- Wheel rim for a 150 mm foam-filled tyre on a small outdoor rover. 120 a year.
- Datum: the tyre's middle plane; outboard is positive.
- The tyre seats on 86 mm diameter, and its beads' outer faces are 52 mm apart. It is glued.
- The driving flange has a flat face, 62 mm across, at +25 mm. A 15.9 mm boss stands 8 mm out of it, with four M3 threads on a 32 mm circle round it.
- A cap, 42 mm across, clamps from outside.
- A drive unit up to 62 mm across stands inside the rim; a fixed bracket begins at -31 mm.
- Loads: 120 N rearward or 90 N upward in the middle plane, and 7 N m of torque.
- Kerb knocks, water, grit and frost.

The rim takes kerb knocks but little steady load, so I choose PA6: tough, light and free of rust. At this volume it is turned from bar, without a mould.

It is a drum with one web. The seat is 86 mm across, between two lips 2 mm high and 2 wide, which hold the beads 52 mm apart. The wall is 2.5 mm thick, so the 81 mm bore clears the drive unit by 9.5 mm all round. The inboard edge ends at -28 mm, 3 mm from the bracket.

The web, 3 mm thick, sits at the outboard end, where the flange is. A 120 N load therefore acts 26.5 mm from it and bends it with 3.2 N m. At the edge of the 42 mm cap this is at most 2.3 N per mm, which bends the 19.5 mm of web out to the wall with roughly 15 MPa. A 16 mm hole centres the rim on the boss, and four 3.4 mm holes pass the screws.

The part in OpenSCAD (millimetres):

```openscad
// Rim.

$fn = 192;

CLEAR_3 = 3.4;
RIM_R = 43;
RIM_Z = 28;
RIM_WALL = 2.5;
RIM_WEB = 3;
RIM_LIP = 2;
CAP_SCREW_R = 16;
HUB_FACE = RIM_Z - RIM_WEB;
HUB_BOSS_D = 16;
eps = 0.01;

module ring_of(radius, count = 4, start = 45) {
    for (k = [0 : count - 1])
        rotate([0, 0, start + 360 * k / count])
            translate([radius, 0, 0])
                children();
}

// A hole through the web.
module hole(diameter) {
    translate([0, 0, HUB_FACE - eps])
        cylinder(d = diameter, h = RIM_WEB + 2 * eps);
}

RIM_OUTSIDE = [
    [RIM_R + RIM_LIP, -RIM_Z],
    [RIM_R + RIM_LIP, RIM_LIP - RIM_Z],
    [RIM_R, RIM_LIP - RIM_Z],
    [RIM_R, RIM_Z - RIM_LIP],
    [RIM_R + RIM_LIP, RIM_Z - RIM_LIP],
    [RIM_R + RIM_LIP, RIM_Z]
];

difference() {
    rotate_extrude()
        polygon(concat(RIM_OUTSIDE, [
            [0, RIM_Z],
            [0, HUB_FACE],
            [RIM_R - RIM_WALL, HUB_FACE],
            [RIM_R - RIM_WALL, -RIM_Z]
        ]));
    hole(HUB_BOSS_D);
    ring_of(CAP_SCREW_R) hole(CLEAR_3);
}
```
